When a stuck crawler is winched back, its tether pulls on two round stays of 5 mm, and these pull on a D-shackle at the hull. Please design the link between stays and shackle.

The shackle's bow is 6 mm wire, 12 mm wide inside. Its two ends are eyes 12 mm across and 6.4 mm wide, with edges rounded to 2.2 mm, and can't be opened, so the link has to be threaded on over one of them. The stays come down side by side, their axes 11 mm apart at the lower end, and stop 18 mm above the inside of the bow, where the link hangs. Further up they spread to pass a round eye.

The pull is 2,900 N, shared by both stays. The link swings freely in the bow as the tether changes direction, and lies in sewage.

The shackle's closed eye has to pass through the link, so the hole is 13 mm: just over the eye, which measures 12.3 mm across its rounded corners, and loose on the 6 mm wire.

The link is laser-cut from 6 mm stainless 316. That thickness fits between the ends of the two stays, whose axes are 11 mm apart there, so one touches each face and the pull stays central. From there they lean outward, and the weld fills the gap. They lap a tang that ends 26 mm above the hole's centre, which leaves 14 mm for welding.

A ring of 12.5 mm radius surrounds the hole. With its chamfers, the two sides have 67 mm² together, so 2,900 N gives 43 MPa of plain tension. The thin wire in its wide hole also bends the ring. With a mean radius of 9.7 mm, that makes 0.318 x 2,900 x 9.7 = 8,900 N mm under the wire, or about 390 MPa at the hole's edge, where so tight a curve crowds the stress. That is past the 205 MPa where 316 yields. So the first full pull leaves the ring slightly stretched. It gives way only when it has yielded right through, under the wire and at both sides, at 9,900 N mm each. That takes 4 x 9,900 / 9.7 = 4,100 N, 1.4 times the pull. Still, a link shouldn't stretch at the pull it is made for, so the 316 must change to duplex stainless 1.4462, in the same shape. That yields at no less than 450 MPa, so the ring springs back, and gives way only at 4,100 x 450 / 205 = 9,000 N. It stands sewage at least as well, and duplex filler welds it to stays of 316. A wider ring of 316 is no way out: wide enough, it would strike the shackle's other eye while it is threaded on. The tang narrows to 9 mm, and would see 54 MPa if it carried the whole pull there.

Both mouths of the hole are countersunk to 16 mm, so that the bow's curve doesn't ride on a sharp edge. The piece is passivated after welding.

The model, in CadQuery:

```python
"""Bridle foot."""

import math
import cadquery as cq

FOOT_T = 6
FOOT_R = 12.5
FOOT_HOLE_D = 13
FOOT_TANG = (9, 26)
FOOT_SINK_D = FOOT_HOLE_D + 3

width, length = FOOT_TANG
turn = math.atan2(length, width / 2) - math.acos(FOOT_R / math.hypot(length, width / 2))
x, y = FOOT_R * math.cos(turn), FOOT_R * math.sin(turn)

# a link that hangs in the shackle's bow; a stay laps each face
foot = (
    cq.Workplane("XY")
    .moveTo(x, y)
    .lineTo(width / 2, length)
    .lineTo(-width / 2, length)
    .lineTo(-x, y)
    .threePointArc((0, -FOOT_R), (x, y))
    .close()
    .extrude(FOOT_T)
    .edges("|Z")
    .edges(">Y")
    .fillet(2)
)

# the hole, with both mouths countersunk
foot = (
    foot.faces(">Z")
    .workplane(origin=(0, 0, 0))
    .hole(FOOT_HOLE_D)
    .edges("%CIRCLE")
    .edges(cq.selectors.RadiusNthSelector(1))
    .chamfer((FOOT_SINK_D - FOOT_HOLE_D) / 2)
)

result = foot
```
